This lower shell carries a 7 kg benchtop centrifuge with a mains supply inside that needs cooling air; with the origin on the rotor's axis at bench level and the user at -y, a chassis lies on it at z 33 with 3.5 mm tapping screws at (±74, -100) and (±46, 92), and its upright rear tab, 66 mm wide, reaches y 125.5. Four rubber feet, 10 mm high and 19 mm across on top, are screwed on with the same size at (±57, -123) and (±70, 80). The 3 mm wall of the housing meets it at z 51.5, on radii of 185.5, 182, 171.5, 155.5, 143, 137.5, 135, 136.5, 140.5, 142.5, 141, 136.5 and 134.5 mm at each 15° from front to back, the same on both sides, and 2.9 mm screws from below enter its bosses at (0, -178), (±118, -65) and (±95.5, 95.5); we need 2,000 a year.

The shell encloses mains parts, so it is flame-retardant PC-ABS, and 2,000 a year with this many posts suits injection moulding. Walls are 2.5 mm.

The floor lies at z 21, and 22 mm bosses reach down to the feet. They are hollow round their screw posts, so no heavy lump sinks. Four 8 mm posts lift the chassis to z 33. The housing's screws sit in 6.2 mm wells that run up to 2 mm below the seam, so short 9.5 mm screws reach the housing's bosses.

Eight upright ribs stand 4.5 mm above the seam with sloped tips. They lead the housing's wall on and stop it sliding sideways. The sides curve in toward the floor, but the back stays steeper, because the chassis's tab stands close inside it. Three groups of eight slots, 44 x 3 mm, let the air in.

The model, in CadQuery:

```python
"""Base."""

from math import cos, radians, sin, tan
import cadquery as cq

HOUSING_ROWS = [
    (185.5, 185, 62.5, 180, 66, 1.2, 121.5), (182, 181.3, 64.5, 175, 69, 2.4, 121), (171.5, 170, 68, 159.5, 79, 3.8, 119.5),
    (155.5, 151, 79, 135.5, 113, 3, 117), (143, 134.5, 111, 122.5, 147.5, 1.2, 115), (137.5, 129.5, 139, 118, 165, 0, 114),
    (135, 128, 151, 115.5, 171, 0, 114), (136.5, 129.5, 152, 119.5, 171, 0, 118), (140.5, 133.5, 146, 126, 165, 0, 124),
    (142.5, 135, 141, 127.5, 160, 0, 125), (141, 135, 140, 127.5, 160, 0, 125), (136.5, 131.5, 140, 124.5, 160, 0, 122),
    (134.5, 130, 140, 123.5, 160, 0, 121)]
SEAM_Z = 51.5
BIG_PILOT = 2.8
FLOOR_Z, BASE_WALL = 21, 2.5
BASE_PROFILE = [(26, FLOOR_Z), (17.5, 22.5), (10.5, 27), (5, 36), (1.7, 44.5), (0, 50.7)]
BASE_FULLNESS = [1] * 9 + [0.8, 0.5, 0.35, 0.35]
CASE_SCREWS = [(0, -178), (-118, -65), (118, -65), (-95.5, 95.5), (95.5, 95.5)]
FEET = [(-57, -123), (57, -123), (-70, 80), (70, 80)]
FOOT_H = 10
FOOT_BOSS_D = 22
LOCATOR_ROWS = (2, 5, 7, 10)  # ribs that lead the housing onto the base
LOCATOR = [(1.5, FLOOR_Z), (1.5, SEAM_Z), (3.5, SEAM_Z), (3.7, SEAM_Z + 2.5), (5, SEAM_Z + 4.5), (8, SEAM_Z + 4.5), (8.6, FLOOR_Z)]
CHASSIS_Z = 33
CHASSIS_SCREWS = [(-74, -100), (74, -100), (-46, 92), (46, 92)]
UP = cq.Vector(0, 0, 1)


def profile(points):
    """The outline through (x, y) or (x, y, corner radius)."""
    corners = [p[:2] for p in points]
    outline = cq.Sketch().polygon(corners + corners[:1])
    for x, y, radius in (p for p in points if len(p) == 3):
        outline = outline.reset().vertices(cq.selectors.NearestToPointSelector((x, y, 0))).fillet(radius)
    return outline.reset()


def turned(points):
    """The profile (r, z) revolved about z."""
    return cq.Workplane("XZ").placeSketch(profile(points)).revolve(360, (0, 0, 0), (0, 1, 0))


def placed(body, spots):
    """A copy of the body at each spot."""
    shape = body.val()
    return cq.Workplane("XY").pushPoints(spots).eachpoint(lambda loc: shape.moved(loc))


def pegs(spots, d, z, height, draft=0.6):
    """Round bosses or core pins, d across at z, that widen over height (negative: downward)."""
    wide = d / 2 + abs(height) * tan(radians(draft))
    return placed(turned([(0, z), (d / 2, z), (wide, z + height), (0, z + height)]), spots)


def ring(radii, z):
    """The right half of a closed curve, one point each 15 degrees from the front."""
    return [cq.Vector(r * sin(radians(15 * k)), -r * cos(radians(15 * k)), z) for k, r in enumerate(radii)]


def inward(curve, by, below=None, above=None):
    """The curve moved into the body, square to the skin that runs from below to above."""
    along = [cq.Vector(1, 0, 0), *(b - a for a, b in zip(curve, curve[2:])), cq.Vector(-1, 0, 0)]
    rise = [(p - a).normalized() + (b - p).normalized() for a, p, b in zip(below, curve, above)] if below else [UP] * 13
    by = by if isinstance(by, list) else [by] * 13
    return [p - t.cross(u).normalized() * d for p, t, u, d in zip(curve, along, rise, by)]


def skin(*bands):
    """A solid lofted smoothly through each band of curves, with flat ends."""
    def closed(half):
        ends = [cq.Vector(half[1].x, 0, 0), cq.Vector(-half[-2].x, 0, 0)]
        right = cq.Edge.makeSpline(half, tangents=ends, parameters=list(range(len(half))), scale=False)
        return cq.Wire.assembleEdges([right, right.mirror("YZ")])
    lofts = [cq.Solid.makeLoft([closed(c) for c in band]) for band in bands]
    sides = [face for loft in lofts for face in loft.Faces() if face.geomType() != "PLANE"]
    ends = [cq.Face.makeFromWires(closed(c)) for c in (bands[0][0], bands[-1][-1])]
    solid = cq.Solid.makeSolid(cq.Shell.makeShell([ends[0], *sides, ends[1]])).fix()
    return cq.Workplane(obj=solid)


def base_form(wall=0):
    seam = [row[0] for row in HOUSING_ROWS]
    curves = [inward(ring(seam, z), [inset * f for f in BASE_FULLNESS]) for inset, z in BASE_PROFILE]
    if wall:
        floor = [p + UP * wall for p in inward(curves[0], 0.4 * wall)]
        curves = [floor, *(inward(c, wall, a, b) for a, c, b in zip(curves, curves[1:], curves[2:])), inward(curves[-1], 1.2 * wall)]
        return skin(curves, [curves[-1], inward(ring(seam, SEAM_Z + 1), 1.15 * wall)])
    groove = inward(ring(seam, SEAM_Z), 1.2)
    return skin(curves, [curves[-1], groove])


def locators():
    seam = ring([row[0] for row in HOUSING_ROWS], 0)
    places = [cq.Plane(origin=p, xDir=(q - p).cross(UP), normal=UP) for p, q in zip(seam, inward(seam, 1))]
    rib = web(2, LOCATOR).val()
    right = [rib.moved(cq.Location(places[k])) for k in LOCATOR_ROWS]
    return cq.Workplane(obj=cq.Compound.makeCompound(right + [r.mirror("YZ") for r in right]))


def web(thick, outline):
    """An upright plate with the outline (y, z), drafted upward from the floor."""
    top = max(z for _, z in outline)
    half = thick / 2 - 0.01 * (top - FLOOR_Z)
    wedge = (
        cq.Workplane("XZ")
        .polyline([(-thick / 2, FLOOR_Z), (thick / 2, FLOOR_Z), (half, top), (-half, top)])
        .close()
        .extrude(-10)
    )
    return cq.Workplane("YZ").polyline(outline).close().extrude(thick, both=True).intersect(wedge)


ribs, boss_r, well_r, floor = locators(), FOOT_BOSS_D / 2, FOOT_BOSS_D / 2 - BASE_WALL, FLOOR_Z + BASE_WALL

well = turned([(0, FOOT_H + BASE_WALL), (well_r, FOOT_H + BASE_WALL, 1.2), (well_r + 0.4, floor, 3.5), (well_r + 4, floor + 1), (0, floor + 1)])
room = (
    base_form(BASE_WALL)
    .union(placed(well, FEET))
    .cut(pegs(FEET, 7.5, FOOT_H + 12, -11))
    .cut(pegs(CHASSIS_SCREWS, 8, CHASSIS_Z, -11))
    .cut(pegs(CASE_SCREWS, 10, SEAM_Z, -29))
    .cut(ribs)
)

above = cq.Workplane("XY", origin=(0, 0, SEAM_Z - 2)).box(400, 400, 20, centered=(True, True, False))
foot = turned([(0, FOOT_H), (boss_r, FOOT_H, 1.5), (boss_r + 0.5, FLOOR_Z - 0.2, 1.5), (boss_r + 4, FLOOR_Z + 0.8), (0, FLOOR_Z + 0.8)])
vents = (
    cq.Workplane("XY", origin=(0, 0, FLOOR_Z - 1))
    .pushPoints([(x, y + 8 * (k - 3.5)) for x, y in [(-70, 0), (70, 0), (0, -90)] for k in range(8)])
    .slot2D(44, 3)
    .extrude(BASE_WALL + 2, taper=2)
)
base = (
    base_form()
    .union(ribs.intersect(above))
    .union(placed(foot, FEET))
    .cut(room)
    .cut(pegs(CASE_SCREWS, 6.2, SEAM_Z - 2, -28))
    .cut(pegs(CASE_SCREWS, 3.2, SEAM_Z + 1, -4, 0))
    .cut(pegs(FEET, BIG_PILOT, FOOT_H + 10, -11, 0))
    .cut(pegs(CHASSIS_SCREWS, BIG_PILOT, CHASSIS_Z - 8, 9, 0))
    .cut(vents)
)

result = base
```
